- What it does: drives the gear wheel of a micro servo from a small motor, reversing constantly.
- Datum: front face of the motor can; distances run forward along the shaft, mm.
- Shaft: 0.7 across, out to 5.0, with a straight knurl of 0.78 from 1.5 to 3.0. The motor's nose ends at 0.6.
- Wheel: 31 teeth, module 0.25, 20°, profile shift -0.3, tip diameter 8.2, at 5.0 centres; rim from 1.95 to 2.95. At assembly it slides into mesh from the front.
- The motor is fitted with the pinion on, through a notch 3.1 across.
- Room along the shaft: 0.8 to 4.5.
- Torque 0.52 mN m at stall; up to 50,000 rpm.
- Outdoor air, -5 to 50 °C; 150,000 a year.

At 5.0 mm centres and module 0.25 the pair has 40 teeth, which leaves nine here. So few teeth are thin at the root. A profile shift of +0.3 makes them 0.42 mm thick at the pitch circle instead of 0.36.

The tooth force is 0.52 / 1.125 = 0.46 N. Over the wheel's 1.0 mm rim, the 0.31 mm neck sees 6 x 0.46 x 0.51 / (1.0 x 0.31²) = 15 MPa, which moulded PA6 can carry.

The tips measure 2.84 mm, so the pinion passes the notch with 0.13 mm all round. At 2.1 mm it is wider than the rim, so the wheel may sit a little forward or back. The tooth ends are chamfered by 0.2 mm to lead the wheel in. Both ends are alike, so nobody can fit it the wrong way round.

The bore is 0.69 mm with a chamfer at each end. It presses lightly on the plain shaft, and the knurl carries the torque. Moulding varies the bore by 0.032 mm either way: at its widest, 0.722 mm, it is loose on the plain shaft by 0.022 mm, but the knurl still bites by 0.058 mm.

CAD program (CadQuery, mm):

```python
"""Pinion. Alike at both ends, so that it goes on either way round; the teeth's chamfered ends lead the wheel into mesh.

z = 0 is its front end, 3.3 ahead of the motor can's front face; z runs back toward the motor, to 1.2 from that face.
"""

import math
import cadquery as cq

MODULE = 0.25
PRESSURE_ANGLE = 20
PINION_TEETH = 9
SHIFT, BACKLASH, PINION_TIP_CUT = 0.3, 0.06, 0.03  # the shift is plus on the pinion and minus on the wheel
PINION_ROOT_CUT = 0.1  # lets the wheel's tips pass when the centres come out close
PINION_W = 2.1
TOOTH_LEAD = 0.2
PINION_PRESS = 0.01
LEAD_IN = 0.1
SHAFT_D = 0.7


def gear_section(teeth, shift, tip_cut=0, root_cut=0):
    """Involute teeth, one of them centred on +x, with fully rounded roots below the base circle."""
    alpha, pitch_r, step = math.radians(PRESSURE_ANGLE), MODULE * teeth / 2, 2 * math.pi / teeth
    base_r, root_r, tip_r = pitch_r * math.cos(alpha), pitch_r - (1.25 - shift) * MODULE - root_cut, pitch_r + (1 + shift) * MODULE - tip_cut
    thickness = MODULE * (math.pi / 2 + 2 * shift * math.tan(alpha)) - BACKLASH / 2

    def flank(r, mid, side):
        roll = math.acos(base_r / r)
        angle = mid + side * (thickness / (2 * pitch_r) + math.tan(alpha) - alpha - math.tan(roll) + roll)
        return r * math.cos(angle), r * math.sin(angle)

    radii = [base_r + (tip_r - base_r) * (k / 4) ** 2 for k in range(5)]
    section = cq.Workplane("XY").moveTo(*flank(base_r, 0, -1))
    for mid in (tooth * step for tooth in range(teeth)):
        section = (
            section
            .spline([flank(r, mid, -1) for r in radii[1:]], includeCurrent=True)
            .threePointArc(flank(tip_r, mid, 0), flank(tip_r, mid, 1))
            .spline([flank(r, mid, 1) for r in radii[-2::-1]], includeCurrent=True)
            .threePointArc((root_r * math.cos(mid + step / 2), root_r * math.sin(mid + step / 2)), flank(base_r, mid + step, -1))
        )
    return section.close()


tip_r = MODULE * (PINION_TEETH / 2 + 1 + SHIFT)
teeth = gear_section(PINION_TEETH, SHIFT, PINION_TIP_CUT, PINION_ROOT_CUT).extrude(PINION_W)
pinion = (
    cq.Workplane("XY")
    .circle(tip_r)
    .circle((SHAFT_D - PINION_PRESS) / 2)
    .extrude(PINION_W)
    .edges("%CIRCLE").edges(cq.selectors.RadiusNthSelector(-1))
    .chamfer(TOOTH_LEAD + PINION_TIP_CUT)
    .edges("%CIRCLE").edges(cq.selectors.RadiusNthSelector(0))
    .chamfer(LEAD_IN)
    .intersect(teeth)
)

result = pinion
```
